This plate is the middle floor of a small quadcopter: it closes the arm roots from above and carries the electronics. Measured from the centre of the board stack, x to the nose, it meets M3 arm pivots at (±31, ±30), removable M3 arm bolts from below at (34.8, ±17.6) and (-19.5, ±23.9), M3 board screws at (±15.25, ±15.25), M3 standoff screws at (±26, ±18) and (-78, ±14), and a video unit's M2 screws on a 20 mm square about x = -57. A capacitor 10 mm in diameter lies across its left edge at x = 0, from y = 24 to 40, and a 12 mm buzzer stands through its level at x = 47. An arm bolt pulls down with up to 190 N. Live solder joints hang 2.3 mm above. We need 200 a year, cheaply, for use in wet snow.

Solder joints so close above call for an insulating sheet, and the price for a cheap one, so I rout the deck from 2 mm phenolic laminate. It is 130 mm long, widest at the arm pivots and narrow towards the tail.

The arm bolts and board screws need threads that 2 mm of laminate can't give. Their holes are 4.1 mm, for knurled press nuts set from above. A bolt's pull then seats the nut's 6.3 mm flange: 190 N on 18 mm² is about 11 MPa. Pivots and standoffs get plain 3.2 mm holes.

The video unit's four holes are countersunk from below, which leaves the underside flush there. A shelf 12 mm wide runs out to y = 36 under the capacitor, narrow enough for a cable tie round both. The front edge steps back to x = 38 in the middle, 3 mm clear of the buzzer. Three windows save weight.

The part in CadQuery (millimetres):

```python
"""Deck. Its underside is z = 0; the video unit's screws are sunk into that side."""

from math import asin, atan2, cos, hypot, sin
import cadquery as cq

DECK_T = 2
M2_HOLE = 2.2
M3_HOLE = 3.2
CLINCH_HOLE = 4.1
M2_SINK_D = 4.5  # ISO 10642 M2
M3_HEAD_D = 5.5
PIVOT_X = 31
PIVOT_Y = 30
MID_X, MID_Y = 26, 18  # middle standoffs; the heads of their screws, under the deck, are the arms' stops
TAIL_POST = (-78, 14)
STACK_PITCH = 30.5  # the 30.5 mm flight stack pattern, M3
VIDEO_X, VIDEO_PITCH = -57, 20  # the 20 mm pattern, M2
ROOT_LOBES = [(35, 38, 6), (24, 37, 8), (10, 23, 14), (-10, 23, 14), (-24, 37, 8), (-35, 38, 6)]
DECK_OUTLINE = [(38, 8, 4), (46, 16, 5), (46, 27, 6), *ROOT_LOBES, (-40, 30, 5), (-43, 18, 8), (-70, 17, 20), (-84, 19.5, 4)]
DECK_WINDOWS = [(0, 18, 18, 4), (VIDEO_X, 12, 12, 3), (-33, 8, 14, 3)]
SHELF_W, SHELF_ROOT, SHELF_END = 12, 27, 36  # the deck's shelf for the capacitor, on the left
TAIL_W = 11
LOCK_R = hypot(PIVOT_X - MID_X, PIVOT_Y - MID_Y)
TAIL_ANGLE = asin((M3_HEAD_D + TAIL_W) / 2 / LOCK_R)  # from the stop screw, with the flank against its head


def pair(x, y):
    """A place on the right side and its mirror on the left."""
    return [(x, -y), (x, y)]


def square(pitch, x=0):
    return [*pair(x + pitch / 2, pitch / 2), *pair(x - pitch / 2, pitch / 2)]


def mirrored(half):
    """The whole outline from its left half."""
    return [*half, *[(x, -y, r) for x, y, r in reversed(half)]]


def rounded(corners):
    """A polygon from corners (x, y, radius)."""
    outline = cq.Wire.makePolygon([cq.Vector(x, y, 0) for x, y, _ in corners], close=True)
    shape = cq.Sketch().face(outline)
    for x, y, r in corners:
        shape = shape.reset().vertices(cq.selectors.NearestToPointSelector((x, y, 0))).fillet(r)
    return shape.reset()


def lock(end, side):
    """The lock screw of one arm. side is -1 on the right, end 1 at the front."""
    angle = atan2(side * (MID_Y - PIVOT_Y), end * (MID_X - PIVOT_X)) + side * TAIL_ANGLE
    return end * PIVOT_X + LOCK_R * cos(angle), side * PIVOT_Y + LOCK_R * sin(angle)


PIVOTS = [*pair(PIVOT_X, PIVOT_Y), *pair(-PIVOT_X, PIVOT_Y)]
MID_POSTS = [*pair(MID_X, MID_Y), *pair(-MID_X, MID_Y)]
LOCKS = [lock(end, side) for end in (1, -1) for side in (-1, 1)]

corners = mirrored(DECK_OUTLINE)
waist = corners.index(ROOT_LOBES[2])
shelf = [(SHELF_W + 2, SHELF_ROOT, 4), (SHELF_W / 2, SHELF_ROOT, 2), (SHELF_W / 2, SHELF_END, 2)]
corners[waist:waist + 2] = shelf + [(-x, y, r) for x, y, r in reversed(shelf)]

plate = cq.Workplane("XY").placeSketch(rounded(corners)).extrude(DECK_T)
for x, window_l, window_w, radius in DECK_WINDOWS:
    window = cq.Workplane("XY").center(x, 0).rect(window_l, window_w).extrude(DECK_T).edges("|Z").fillet(radius)
    plate = plate.cut(window)

result = (
    plate
    .faces(">Z").workplane(origin=(0, 0, DECK_T))
    .pushPoints([*LOCKS, *square(STACK_PITCH)])
    .hole(CLINCH_HOLE)
    .faces(">Z").workplane(origin=(0, 0, DECK_T))
    .pushPoints([*PIVOTS, *MID_POSTS, *pair(*TAIL_POST)])
    .hole(M3_HOLE)
    .faces("<Z").workplane(origin=(0, 0, 0))
    .pushPoints(square(VIDEO_PITCH, VIDEO_X))
    .cskHole(M2_HOLE, M2_SINK_D, 90)
)
```
